- For cramped models: a servo lever that reaches out on one side only. Limits from the shaft's axis: 7.5 mm on the rod side, 3.5 mm elsewhere.
- One 0.8 mm push rod with a Z-bend, at about 5 mm radius.
- The shaft ends in a 20-tooth serration, Ø3.6 over crests, Ø3.2 at roots, from 0.2 to 2.8 mm below its end. It has a Ø1.25 hole, 3.7 deep, for a 1.5 x 4 screw with a Ø2.7 head.
- The housing's top is 2.9 mm below the shaft's end. A boss rises to 1.85 below the end, 3.3 mm from the axis at its nearest.
- Stall torque 0.059 N m, either way.
- Damp air; quantity 300,000 a year.

One round-ended arm, 6.5 mm from axis to tip, carries a single 0.95 mm hole at 5.2 mm. On the other sides only the hub remains, 2.75 mm in radius, which also clears the boss.

At stall the rod pulls with 0.059 / 0.0052 = 11.3 N. At the hub's edge that bends the arm with 11.3 x 2.45 = 28 N mm. A section 3.4 mm wide and 0.8 mm thick then sees about 18 MPa, well inside damp nylon's 45 or so, so plain moulded PA6 is enough.

The hub is 3.7 mm high and its socket 2.7 mm deep, so it covers nearly the whole serration and still stops 0.2 mm above the housing. The socket is 0.03 mm under size and has a tapered mouth to start it on the teeth. A 1.0 mm floor with a 1.6 mm hole takes the screw.

The part in FreeCAD (millimetres):

```python
"""Single horn."""

import math
import FreeCAD as App
import Part
from FreeCAD import Vector

DRAFT = 0.6
EDGE, BREAK = 0.2, 0.1
SPLINE_D, SPLINE_ROOT_D, SPLINE_TEETH, SPLINE_PRESS = 3.6, 3.2, 20, 0.03
HORN_HUB_D, HORN_HOLE, ARM_THICK = 5.5, 1.6, 0.8
TALL_HUB = 3.7
TALL_SOCKET = 2.7
ROD_HOLE, ROD_PITCH, ROD_EDGE = 0.95, 2, 1.3  # passes the Z-bend of a 0.8 push rod
SINGLE_REACH, SINGLE_WIDTH = 6.5, 3.4


def polar(radius, angle):
    return radius * math.cos(math.radians(angle)), radius * math.sin(math.radians(angle))


def lean(height, draft=DRAFT):
    return height * math.tan(math.radians(draft))


def serrated(crest_d, root_d, teeth):
    points = [Vector(*polar((crest_d, root_d)[k % 2] / 2, k * 180 / teeth), 0) for k in range(2 * teeth)]
    return Part.Face(Part.makePolygon(points + points[:1]))


def spline_outline(less=0):
    """The shaft's serration, smaller by "less" on its diameters."""
    return serrated(SPLINE_D - less, SPLINE_ROOT_D - less, SPLINE_TEETH)


def slot(length, width):
    """A slot along x that starts at the origin."""
    r = width / 2
    near, far = r, length - r
    return Part.Face(Part.Wire([
        Part.LineSegment(Vector(near, -r, 0), Vector(far, -r, 0)).toShape(),
        Part.Arc(Vector(far, -r, 0), Vector(length, 0, 0), Vector(far, r, 0)).toShape(),
        Part.LineSegment(Vector(far, r, 0), Vector(near, r, 0)).toShape(),
        Part.Arc(Vector(near, r, 0), Vector(0, 0, 0), Vector(near, -r, 0)).toShape(),
    ]))


def horn(arms, directions, reach, height, socket):
    """The horn, drawn upside down from the way it sits on the shaft: the arm on z = 0, the hub's socket upward."""
    radii = [r for k in range(10) if (r := reach - ROD_EDGE - k * ROD_PITCH) > HORN_HUB_D / 2 + ROD_HOLE]
    hub = Part.makeCone(HORN_HUB_D / 2, HORN_HUB_D / 2 - lean(height), height)
    hub = hub.makeFillet(EDGE, [e for e in hub.Edges if isinstance(e.Curve, Part.Circle)])

    body = arms.extrude(Vector(0, 0, ARM_THICK))
    body = body.makeFillet(EDGE, [e for e in body.Edges if e.CenterOfMass.z < 0.01])
    body = body.fuse(hub).removeSplitter()

    teeth = spline_outline(SPLINE_PRESS).translated(Vector(0, 0, height))
    body = body.cut(teeth.extrude(Vector(0, 0, -socket)))
    body = body.cut(Part.makeCylinder(HORN_HOLE / 2, height + 2, Vector(0, 0, -1)))
    lead_in = EDGE + BREAK
    body = body.cut(Part.makeCone(SPLINE_ROOT_D / 2 - BREAK, SPLINE_D / 2 + BREAK / 2, lead_in,
                                  Vector(0, 0, height - lead_in)))
    for r in radii:
        for angle in directions:
            body = body.cut(Part.makeCylinder(ROD_HOLE / 2, height + 2, Vector(*polar(r, angle), -1)))
    return body.removeSplitter()


arm = slot(SINGLE_REACH, SINGLE_WIDTH)

result = horn(arm, (0,), SINGLE_REACH, TALL_HUB, TALL_SOCKET)
Part.show(result)
```
